Inside an oil-filled distribution transformer, a solid insulating wall has to separate the 10 kV winding from the 400 V winding on the same limb.

From the limb's axis, the inner winding ends at a radius of 63 mm and the outer one begins at 75. Spacers on the inner winding need the first 7 of that gap for an oil duct. End rings stand 280 apart; both have grooves in their faces through which the duct's oil passes. The inner winding fills the full 280. The outer one is 230 high and stands midway, with paper collars filling the 25 above and below it. The inner winding's paper-covered leads leave at the top, through a wide groove in the end ring, and so cross over the wall's end.

The insulation must pass a 75 kV impulse. Mechanically, the wall only keeps the windings concentric. It works in mineral oil at up to 100 °C and is varnished together with the coils. Three limbs a transformer: 450 a year.

Oil alone in a 12 mm gap can be bridged by a stray fibre, so the gap gets a solid wall as well as the duct. Paper is wound on a mandrel into a tube of 140 inside and 150 outside. It has no straight seam through its wall, and it takes up oil and varnish.

The duct keeps its 7, and the wall gets the other 5. Across both, the impulse averages 75 / 12 = 6.3 kV/mm; this is to be tested.

The tube is 280 long, 50 more than the high-voltage winding. A discharge creeping round its end to the inner winding therefore has to cover 25 + 5 + 7 = 37. If the tube ended with the winding, only 12 would be left. The weak spot is where the inner winding's leads cross the tube's upper end: there a discharge meets them after little more than 25, so the impulse test has to be made with the leads in place. Both ends meet the end rings, which hold it upright, and the oil still gets through by their grooves.

CAD program (FreeCAD, mm):

```python
"""Barrier tube."""

import FreeCAD as App
import Part
from FreeCAD import Vector

WINDOW_H = 320
END_RING_T = 20
COIL_H = WINDOW_H - 2 * END_RING_T
BARRIER_R = 70
HV_R = 75


def ring(outer, inner, height):
    return Part.makeCylinder(outer / 2, height).cut(Part.makeCylinder(inner / 2, height))


def make_barrier_tube():
    return ring(2 * HV_R, 2 * BARRIER_R, COIL_H)


result = make_barrier_tube()
Part.show(result)
```
